On top of a patrol robot's mast sit four cameras, one looking each way. This part houses them and joins them to the mast. Heights are from the mast's top.

- Mast: tube Ø58, bore Ø52 with a lead-in. Two Ø4.5 holes, 12 mm down, face the rear and the left. The bore is plain again from 17 mm down. An O-ring 48 x 2 seals it.
- Cameras: bodies 24 x 24, 14 deep, on two M3 screws 32 apart. The front lens is Ø20, centred at height 49; the others are Ø14, at 33.
- Five 3 mm leads go down the mast.
- A 3 mm lid with a microphone closes the top, on foam squeezed to 1 mm.
- Room: 130 mm square, 70 high with the lid.
- Load: 100 N sideways, 80 mm up.
- The electronics make 5.5 W, and the housing must breathe yet keep out rain.
- 20 a year.

Camera seats, lid posts, vents and a spigot in one piece would need a costly mould. At 20 a year I print it in PA12 and paint it.

The body is 114 square and 62 high, with 3 mm walls. Its corners are cut, which gives four flat faces between the cameras. Each has nine slots of 18 x 3, with flat space inside for a vent membrane that passes air and stops rain.

A Ø51.4 spigot goes 24 mm into the mast, with a Ø38 bore for the leads. The O-ring groove is centred 19.5 down, below the screw holes, so the ring seals in plain bore. Its root of Ø48.88 squeezes the ring by 0.44 mm, or 22%. The groove is also the spigot's weakest section: 100 N x 99.5 mm / 7,280 mm³ = 1.4 MPa, which is little for PA12.

Printed threads wear, so the holes for spigot, lid and cameras take metal inserts.

The model, in CadQuery:

```python
"""Mast head."""

import math
import cadquery as cq

GASKET = 1
MAST_D = 58
MAST_WALL = 3
HEAD_W, HEAD_CUT, HEAD_H, HEAD_WALL, SPIGOT, SPIGOT_BORE = 114, 20, 66, 3, 24, 38
O_RING_T = 2
O_RING_Z = -19.5
EYE_Z, EYE_D, SIDE_EYE_Z, SIDE_EYE_D, EYE_BOX, EYE_DEEP = 49, 20, 33, 14, 24, 14

HEAD_RIM = HEAD_H - HEAD_WALL - GASKET


def turned(tool, angle):
    return tool.rotate((0, 0, 0), (0, 0, 1), angle)


def head_block(z, inset=0):
    """The eight-sided outline, HEAD_RIM tall from z up."""
    width = HEAD_W - 2 * inset
    corner = HEAD_CUT - inset * (1 - math.tan(math.pi / 8))
    return (
        cq.Workplane("XY", origin=(0, 0, z))
        .rect(width, width)
        .extrude(HEAD_RIM)
        .edges("|Z")
        .chamfer(corner)
        .edges("|Z")
        .fillet(6 - inset)
    )


def make_mast_head():
    head = head_block(0).cut(head_block(HEAD_WALL, HEAD_WALL))

    spigot = (
        cq.Workplane("XY")
        .circle((MAST_D - 2 * MAST_WALL - 0.6) / 2)
        .extrude(-SPIGOT)
        .faces("<Z")
        .edges()
        .chamfer(1)
    )
    bore = cq.Workplane("XY", origin=(0, 0, -SPIGOT)).circle(SPIGOT_BORE / 2).extrude(SPIGOT + HEAD_WALL)
    head = head.union(spigot).cut(bore)

    # O-ring groove below the screws
    groove = (
        cq.Workplane("XY", origin=(0, 0, O_RING_Z))
        .circle(MAST_D / 2)
        .circle(MAST_D / 2 - MAST_WALL - 0.78 * O_RING_T)
        .extrude(0.7 * O_RING_T, both=True)
    )
    head = head.cut(groove)

    # lid screw posts
    posts = (
        cq.Workplane("XY", origin=(0, 0, HEAD_RIM))
        .rarray(60, HEAD_W - 14, 2, 2)
        .circle(4.5)
        .extrude(-14)
    )
    head = (
        head.union(posts)
        .faces(">Z")
        .workplane(origin=(0, 0, HEAD_RIM))
        .rarray(60, HEAD_W - 14, 2, 2)
        .hole(4, 8 - GASKET)
    )

    for angle in (0, 90, 180, 270):
        eye_z, lens = (SIDE_EYE_Z, SIDE_EYE_D) if angle else (EYE_Z, EYE_D)
        seat_z = eye_z - EYE_BOX / 2
        screw_y = HEAD_WALL - HEAD_W / 2 + EYE_DEEP / 2

        # camera seats
        seats = (
            cq.Workplane("XY", origin=(0, screw_y - 1.5, seat_z))
            .rarray(EYE_BOX + 8, 1, 2, 1)
            .rect(9, EYE_DEEP - 2)
            .extrude(1 - seat_z)
        )
        screws = (
            cq.Workplane("XY", origin=(0, screw_y, seat_z + 3))
            .rarray(EYE_BOX + 8, 1, 2, 1)
            .circle(2)
            .extrude(-11)
        )
        window = (
            cq.Workplane("XZ", origin=(0, -HEAD_W / 2 - 1, eye_z))
            .circle((lens + 0.6) / 2)
            .extrude(-HEAD_WALL - 1)
        )
        head = head.union(turned(seats, angle)).cut(turned(screws, angle)).cut(turned(window, angle))

    spigot_screw = cq.Workplane("XZ", origin=(0, MAST_D / 2 + 1, -SPIGOT / 2)).circle(2.5).extrude(13)
    for angle in (0, -90):
        head = head.cut(turned(spigot_screw, angle))

    vents = (
        cq.Workplane("XZ", origin=(0, (HEAD_CUT - HEAD_W) / math.sqrt(2) - 1, 32.8))
        .rarray(1, 6.2, 1, 9)
        .slot2D(18, 3)
        .extrude(-HEAD_WALL - 1.5)
    )
    for angle in (45, 135, 225, 315):
        head = head.cut(turned(vents, angle))
    return head


result = make_mast_head()
```
